Live metal at both ends of this body must be kept from an earthed mounting at its middle, in a 10 kV fuse cutout that hangs outdoors for years at −40 to +55 °C: at least 220 mm of creepage, 120 mm of air and 110 kV impulse. Measured from its middle, 15 mm steel rods leave it sideways at 176 mm toward the top and 181 mm toward the bottom, with roots on its axis that reach 66 mm inward and widen to 29 mm; a third root, 20 mm thick with fins 29 mm across, enters at the middle from the opposite side and ends 12 mm past the axis. Poured cement surrounds all three roots, which may neither turn nor pull out under a 300 N slam at the top or a knock estimated at 95 N m at the bottom; 20,000 bodies are needed a year.

The surface path sets the shape, and the three roots set the cavities. I choose glazed porcelain, which weather and leakage currents don't char. It is turned, slotted and grooved green, then fired; the cement takes up the scatter in shrinkage.

Each half has six sheds on a 58 mm core, five of 88 mm and an outermost one of 78 mm. The core's 121 mm, about 20 mm more for each large shed and 12 mm for the last give about 230 mm, before the ends are counted.

The middle swells to 81 mm, which leaves at least 16 mm of porcelain behind the mounting cavity. About 88 mm remains between that cavity and the nearer end cavity.

Three half-round grooves in each cavity stop the cement pulling out, and two flutes stop it turning. A 26 mm slot across each end lets the rod out sideways and is open on that side. One flute of each end cavity slopes out into the slot, so no ledge traps air during pouring.

The part in build123d (millimetres):

```python
"""Insulator, about its middle. It is drawn upside down: +Z points to the end that hangs at the bottom, where the rod leaves at 181."""

from build123d import *

HALF_LENGTH, END_R, END_ROOT_R, END_LENGTH = 190, 35.5, 38.5, 34
CORE_R, BAND_R, BAND_HALF = 29, 40.5, 26
SHED_R, LAST_SHED_R, SHEDS, FIRST_SHED, SHED_PITCH = 44, 39, 6, 45, 19.5
SHED_ROOT, SHED_TIP = 6, 2.2
SLOT_W, SLOT_END, SLOT_DROP = 26, 15.5, 13
CAVITY_D = 25
CAVITY_DEPTH = 58
POCKET_D = 28
POCKET_X = -16
FLUTE_R, FLUTE_W = 18, 16  # two flutes keep the cement from turning
END_FLUTE = (19, SLOT_END)  # reach at floor and mouth: it runs out into the slot, with no ledge to trap air in the pour
KEY_R, KEYS = 2.5, (10, 26, 42)  # half-round grooves that keep the cement in, from a cavity's floor
HINGE_ARM, LATCH_ARM = 181, -176  # heights of the end inserts
ARMS = [Pos(0, 0, HINGE_ARM), Pos(0, 0, LATCH_ARM) * Rot(180, 0, 0)]


def rounded(*corners):
    """An outline from corners (x, y) or (x, y, radius)."""
    with BuildSketch() as outline:
        Polygon(*[c[:2] for c in corners], align=None)
        for x, y, radius in (c for c in corners if len(c) == 3):
            fillet(outline.vertices().sort_by_distance((x, y))[0], radius)
    face = outline.face()
    return face if face.normal_at().Z > 0 else -face


def both_sides(half):
    return half + [(x, -y, *radius) for x, y, *radius in reversed(half)]


def cavity(width, depth, flute=(FLUTE_R, FLUTE_R)):
    """The room for a cement fill, from its floor up."""
    with BuildPart() as room:
        for z, reach in zip((0, depth), flute):
            with BuildSketch(Pos(-FLUTE_R, 0, z)):
                SlotOverall(FLUTE_R + reach, FLUTE_W, align=(Align.MIN, Align.CENTER))
        loft()
        with BuildSketch(Plane.XZ):
            Rectangle(width / 2, depth, align=Align.MIN)
            with Locations(*[(width / 2, z) for z in KEYS]):
                Circle(KEY_R)
        revolve(axis=Axis.Z)
    return room.part


CAVITY_FLOOR, POCKET_FLOOR = Pos(0, 0, -SLOT_DROP - CAVITY_DEPTH), Plane.YZ.offset(POCKET_X)

half = [(BAND_R, BAND_HALF, 9), (CORE_R, BAND_HALF + 6, 3.5)]
for k in range(SHEDS):
    z, tip = FIRST_SHED + k * SHED_PITCH, SHED_R if k < SHEDS - 1 else LAST_SHED_R
    half += [(CORE_R, z - SHED_ROOT, 3.5), (tip, z - SHED_TIP, 2.5), (tip, z + SHED_TIP, 2.5), (CORE_R, z + SHED_ROOT, 3)]
half += [(CORE_R, HALF_LENGTH - END_LENGTH - 3, 2), (END_ROOT_R, HALF_LENGTH - END_LENGTH, 4), (END_R, HALF_LENGTH, 5), (0, HALF_LENGTH)]
with BuildPart() as insulator:
    with BuildSketch(Plane.XZ):
        add(rounded(*both_sides(half)))
    revolve(axis=Axis.Z)
    for end in ARMS:
        with BuildSketch(Plane(end).offset(-SLOT_DROP)):
            SlotCenterPoint((-END_R, 0), (SLOT_END - SLOT_W / 2, 0), SLOT_W)
        extrude(amount=END_LENGTH, mode=Mode.SUBTRACT)
        add(end * CAVITY_FLOOR * cavity(CAVITY_D, CAVITY_DEPTH, END_FLUTE), mode=Mode.SUBTRACT)
    add(POCKET_FLOOR * cavity(POCKET_D, 2 * BAND_R), mode=Mode.SUBTRACT)

result = insulator.part
```
